Where a robot's arm leaves its head, a turning flange and the foot of the arm's bracket would be in view. This cover hides them and turns with the arm.

Datum: the shoulder's axis and the flange's outer face; x up with the arm hanging, z outward.

- Flange: 80 mm across, M3 threads at x 16, y ±26.5.
- Bracket foot on the flange: 42.3 mm wide (y), 38 mm high, centred at x 16.
- Arm's cable, 4 mm thick: comes out of the flange at x −1, through an 11 mm notch in the foot's lower edge.
- Round it stands a ring that doesn't turn with the arm: opening of radius 69, inner edge at z 3.
- The arm's neck cover, radius 33 and centred at x 16, turns with this part. Its end is bevelled by 20°, from z 16.5 at the inner edge to z 17.4 at the outer.
- Travel: 45° back to 180° forward at 90°/s, without touching the ring.
- 2,000 a year; one piece for both sides.

The cover joins a round opening on the shoulder's axis to a neck 16 mm above it. A shallow cone does this, with a collar set off centre. It is moulded in PC-ABS, with walls of about 2 mm.

The edge has radius 68 mm, which leaves 1 mm to the ring through the whole turn, and lies level with the ring at z 3. The collar has radius 33.2 mm and ends at z 16.4, so a seam remains to the neck's bevelled end, 0.25 mm wide inside and 1 mm outside.

Inside the collar the disc sinks to a 2 mm floor, which rests on the flange. This well is 61.6 mm across, room enough for the heads of two M3 screws, and the neck hides them later.

A 43 × 42 mm window in the floor lets the bracket's foot bear on metal instead of plastic. It runs 3 mm below the foot, to x −6, so that the arm's cable can pass. The piece is symmetrical left to right, so it fits both shoulders.

The model, in OpenSCAD:

```openscad
// Shoulder disc.

$fn = 180;

SCREW_CLEAR = 3.4;
DRAFT = 1;
WELL_FLOOR = 2;
FAR = 700;
DISC_R = 68;
DISC_TOP = 222;
ADAPTER_X = 206;
ARM_RISE = 16;
NECK_R = 33;
DISC_SCREW_Y = 26.5;
eps = 0.01;

// The centre of the circle through three points.
function arc_centre(a, b, c) =
    let (u = b - a, v = c - a, uu = u * u, vv = v * v)
    a + [v.y * uu - u.y * vv, u.x * vv - v.x * uu] / (2 * cross(u, v));

// An arc from a through b to c.
function arc(a, b, c, steps = 24) =
    let (
        m = arc_centre(a, b, c),
        r = norm(a - m),
        from = atan2(a.y - m.y, a.x - m.x),
        to = atan2(c.y - m.y, c.x - m.x)
    )
    [
        a,
        for (i = [1 : steps - 1])
            let (t = from + (to - from) * i / steps)
            m + r * [cos(t), sin(t)],
        c
    ];

// The round well in the neck; it widens upwards by its draft.
module well(inset, below = 0) {
    r = NECK_R - 2.2 + inset;
    translate([ARM_RISE, 0, WELL_FLOOR - inset - below])
        cylinder(
            h = 30 + below,
            r1 = r - below * tan(DRAFT),
            r2 = r + 30 * tan(DRAFT)
        );
}

// A shallow cone with a collar, above its axis, that meets the shoulder's neck; x points up.
module disc_body(inset, below = 0) {
    top = DISC_TOP - ADAPTER_X - inset;
    difference() {
        union() {
            rotate_extrude()
                polygon(concat(
                    [[0, -3], [DISC_R - inset + 0.1, -3]],
                    arc(
                        [DISC_R - inset, 3 - inset / 2],
                        [52 - inset / 3, top - 5],
                        [30, top]
                    ),
                    [[0, top]]
                ));
            if (inset == 0)
                translate([ARM_RISE, 0, 4])
                    cylinder(
                        h = top + 0.4 - 4,
                        r1 = NECK_R + 0.2 + (top + 0.4 - 4) * tan(DRAFT),
                        r2 = NECK_R + 0.2
                    );
        }
        well(inset, below);
    }
}

module shoulder_disc() {
    intersection() {
        difference() {
            disc_body(0);
            // the hollow, open at the bottom around the well
            disc_body(WELL_FLOOR, below = 5);
            // the openings in the well's floor
            translate([0, 0, -eps])
                linear_extrude(WELL_FLOOR + 2 * eps) {
                    translate([ARM_RISE - 1, 0])
                        offset(r = 2)
                            square([42 - 4, 43 - 4], center = true);
                    for (y = [-DISC_SCREW_Y, DISC_SCREW_Y])
                        translate([ARM_RISE, y])
                            circle(d = SCREW_CLEAR);
                }
        }
        translate([-FAR, -FAR, 0])
            cube([2 * FAR, 2 * FAR, 50]);
    }
}

shoulder_disc();
```
